On top of the ankle's aluminium body we need the standard pyramid adapter, and it must also measure bending in both upright planes. Datum: the body's top face, 50 mm wide, with a 44 mm recess, M5 holes at (±14, ±23.5) and a 3 mm dowel at (0, −27). The adapter is 16 mm across the top and 12 high, with faces leaning 14° on a dome of 25 mm radius. The receiver is 36 mm across and tilts by 7°. Its M8 set screws have 5.5 mm points that shift 1 mm each way. Foil gauges of 2 x 4 mm and a 28 mm round board on two M2 screws at x ±8.5 must stay dry. The recess leaves 4.5 mm for them. Load: a 100 kg wearer and 155 N m at each step, 215 N m at overload. Stay under 45 mm in height. Yearly need: 1,200.

To measure bending, some metal has to bend where a gauge can sit. Four beams, 15 mm wide and 5 thick, carry a 26 mm hub inside the flange. Each spans 7.5 mm, room for two gauges on its underside. A 1 mm skin closes the gaps between beams on top, so gauges and board lie dry below, the board on two bosses. The flange has no groove for a seal, so it is bedded on the body in sealant, or water would creep in through the joint.

The dome is 36 mm across. With the receiver tilted 7° its edge is still 2 mm above the 6 mm flange. Each leaning flat is 8 mm long, which covers a 5.5 mm point moving 1 mm each way.

The neck under the flats is the critical place, 13.9 mm across. Its root has a polished 4 mm radius, and the corners are turned away. I estimate 570 MPa there if the head alone takes 155 N m, and 500 at the beams' roots, both to be tested. That calls for hard steel: 420 stainless, turned, milled, hardened to 50 HRC and ground. A 1.5 mm spigot centres it in the recess.

The part in CadQuery (millimetres):

```python
"""Pyramid. The pyramid adapter on its dome, carried by four beams. A skin joins the beams on top, so that gauges and board lie dry underneath.

The neck is 13.9 across, with its corners turned away and a polished root of R4 all round. The receiver bears on dome and flats, and 155 N m is then 200 MPa in the root;
all of it on the head alone would be 570, and 790 at the overload of 215 N m. The beams' roots work at 500. The steel bears 600 at every step, and yields at over 1000."""

import math
import cadquery as cq

RUN = 0.04
BODY_HALF = 25
SMALL_HOLE = (2, 0.4, 3.8, 4.8)
CELL_D, CELL_T, HUB_D, RING_BORE, SPIGOT_D, SPIGOT_H, BEAM_W, BEAM_T, MEMBRANE_T, BEAM_ROOT_R = 66, 6, 26, 41, 44, 1.5, 15, 5, 1, 0.5
CELL_SCREWS, CELL_HEAD_D, CELL_SUNK = [(x, y) for x in (-14, 14) for y in (-23.5, 23.5)], 9.6, 2.5
CELL_DOWEL_D = 3
CELL_DOWEL_Y = -27
CELL_HOLE_D = 5.5
PYRAMID_Z, PYRAMID_H, PYRAMID_W, PYRAMID_EDGE, PYRAMID_D, PYRAMID_LEAN, PYRAMID_FACE, ROOT_R = 16, 12, 16, 1, 21, 14, 8, 4
PYRAMID_LEAN_Z = PYRAMID_Z + PYRAMID_H - PYRAMID_EDGE
DOME_R, DOME_D, DOME_GAP, DOME_Z = 25, 36, 3, -7  # DOME_Z is its centre
WINDOW_R = (HUB_D + RING_BORE) / 4
GAUGE_SCREW_X = 8.5
GAUGE_BOSS_D = 5


def tapped(d, pitch, thread, drilled):
    """A blind tapped hole, down from z = 0."""
    core = (d - pitch) / 2
    return (
        cq.Workplane("XZ")
        .moveTo(0, 0)
        .lineTo(d / 2, 0)
        .lineTo(d / 2, -thread)
        .lineTo(core, -thread)
        .lineTo(core, -drilled)
        .lineTo(0, -drilled - core / math.tan(math.radians(70)))
        .close()
        .revolve(360, (0, 0, 0), (0, 1, 0))
    )


def dome_z(r):
    return DOME_Z + math.sqrt(DOME_R ** 2 - r ** 2)


def dome_root():
    """The ends (radius, z) of the blend from the post's turned corners, which lean as its faces do, into the dome."""
    lean, centre = math.radians(PYRAMID_LEAN), cq.Vector(0, DOME_Z)
    out, down = cq.Vector(math.cos(lean), -math.sin(lean)), cq.Vector(-math.sin(lean), -math.cos(lean))
    start = cq.Vector(PYRAMID_D / 2, PYRAMID_LEAN_Z) + out * ROOT_R - centre
    middle = out * start.dot(out) - down * math.sqrt((DOME_R + ROOT_R) ** 2 - start.dot(out) ** 2)
    return [(end.x, end.y) for end in (centre + middle - out * ROOT_R, centre + middle * (DOME_R / (DOME_R + ROOT_R)))]


def pyramid_section():
    """Half of the transducer as it is turned: (radius, z)."""
    hub, post, brim, top, spigot, under = HUB_D / 2, PYRAMID_D / 2, DOME_D / 2, PYRAMID_Z + PYRAMID_H, (SPIGOT_D - RUN) / 2, CELL_T - BEAM_T
    on_post, on_dome = dome_root()
    on_way = (brim + on_dome[0]) / 2
    return (
        cq.Workplane("XZ")
        .moveTo(*on_post)
        .lineTo(post, PYRAMID_LEAN_Z)
        .lineTo(post - PYRAMID_EDGE, top)
        .lineTo(0, top)
        .lineTo(0, under)
        .lineTo(RING_BORE / 2 - BEAM_ROOT_R, under)
        .tangentArcPoint((RING_BORE / 2, under - BEAM_ROOT_R), relative=False)
        .lineTo(RING_BORE / 2, -SPIGOT_H)
        .lineTo(spigot - 0.3, -SPIGOT_H)
        .lineTo(spigot, 0.3 - SPIGOT_H)
        .lineTo(spigot, 0)
        .lineTo(CELL_D / 2, 0)
        .lineTo(CELL_D / 2, CELL_T)
        .lineTo(hub + DOME_GAP / 2, CELL_T)
        .threePointArc((hub, CELL_T + DOME_GAP / 2), (hub + DOME_GAP / 2, CELL_T + DOME_GAP))
        .lineTo(brim, CELL_T + DOME_GAP)
        .lineTo(brim, dome_z(brim))
        .threePointArc((on_way, dome_z(on_way)), on_dome)
        .tangentArcPoint(on_post, relative=False)
        .close()
    )


def cell_window():
    """One of the four pockets between the beams: the radius of its middle, its width, and the angle at which it starts."""
    width = (RING_BORE - HUB_D) / 2 - 0.5
    return WINDOW_R, width, math.degrees(math.asin((BEAM_W + width) / 2 / WINDOW_R))


top, under, (radius, width, start) = PYRAMID_Z + PYRAMID_H, CELL_T - BEAM_T, cell_window()

# the upper edge of a leaning face is at the origin of its sketch, and the face is its plane x = 0
flank = (
    cq.Workplane("XZ")
    .moveTo(0, PYRAMID_FACE)
    .lineTo(0, -PYRAMID_FACE)
    .threePointArc((ROOT_R, -PYRAMID_FACE - ROOT_R), (2 * ROOT_R, -PYRAMID_FACE))
    .lineTo(2 * ROOT_R, PYRAMID_FACE)
    .close()
    .extrude(DOME_D / 2, both=True)
    .rotate((0, 0, 0), (0, 1, 0), PYRAMID_LEAN)
    .translate((PYRAMID_W / 2 + PYRAMID_EDGE, 0, PYRAMID_LEAN_Z))
)
edge = (
    cq.Workplane("XZ")
    .moveTo(PYRAMID_W / 2, top)
    .lineTo(PYRAMID_D / 2, top - (PYRAMID_D - PYRAMID_W) / 2)
    .lineTo(PYRAMID_D / 2, top)
    .close()
    .extrude(DOME_D / 2, both=True)
)

# a pocket, drawn about the x axis and turned to lie between two beams
half = math.radians(45 - start)
inner, outer = radius - width / 2, radius + width / 2
window = (
    cq.Workplane("XY")
    .moveTo(outer * math.cos(half), -outer * math.sin(half))
    .threePointArc((outer, 0), (outer * math.cos(half), outer * math.sin(half)))
    .tangentArcPoint((inner * math.cos(half), inner * math.sin(half)), relative=False)
    .threePointArc((inner, 0), (inner * math.cos(half), -inner * math.sin(half)))
    .tangentArcPoint((outer * math.cos(half), -outer * math.sin(half)), relative=False)
    .close()
    .extrude(CELL_T - MEMBRANE_T)
    .faces(">Z")
    .edges()
    .fillet(BEAM_ROOT_R)
    .rotate((0, 0, 0), (0, 0, 1), 45)
)

cell = (
    pyramid_section()
    .revolve(360, (0, 0, 0), (0, 1, 0))
    .intersect(cq.Workplane("XY").box(2 * BODY_HALF, CELL_D + 2, 3 * top))
)
for turn in range(0, 360, 90):
    for tool in (flank, edge, window):
        cell = cell.cut(tool.rotate((0, 0, 0), (0, 0, 1), turn))

face = cq.Workplane("XY", origin=(0, 0, CELL_T))
cell = (
    cell.copyWorkplane(face)
    .pushPoints(CELL_SCREWS)
    .cboreHole(CELL_HOLE_D, CELL_HEAD_D, CELL_SUNK)
    .edges("%CIRCLE")
    .filter(lambda e: abs(e.Center().z - (CELL_T - CELL_SUNK)) < 0.01 and abs(e.radius() - CELL_HEAD_D / 2) < 0.01)
    .fillet(BEAM_ROOT_R)
)
cell = cell.copyWorkplane(face).pushPoints([(0, CELL_DOWEL_Y)]).hole(CELL_DOWEL_D + 0.1)

for x in (-GAUGE_SCREW_X, GAUGE_SCREW_X):  # bosses for the gauge board
    cell = cell.union(cq.Workplane("XY").center(x, 0).circle(GAUGE_BOSS_D / 2).extrude(under))
    cell = cell.cut(tapped(*SMALL_HOLE).rotate((0, 0, 0), (1, 0, 0), 180).translate((x, 0, 0)))

result = cell
```
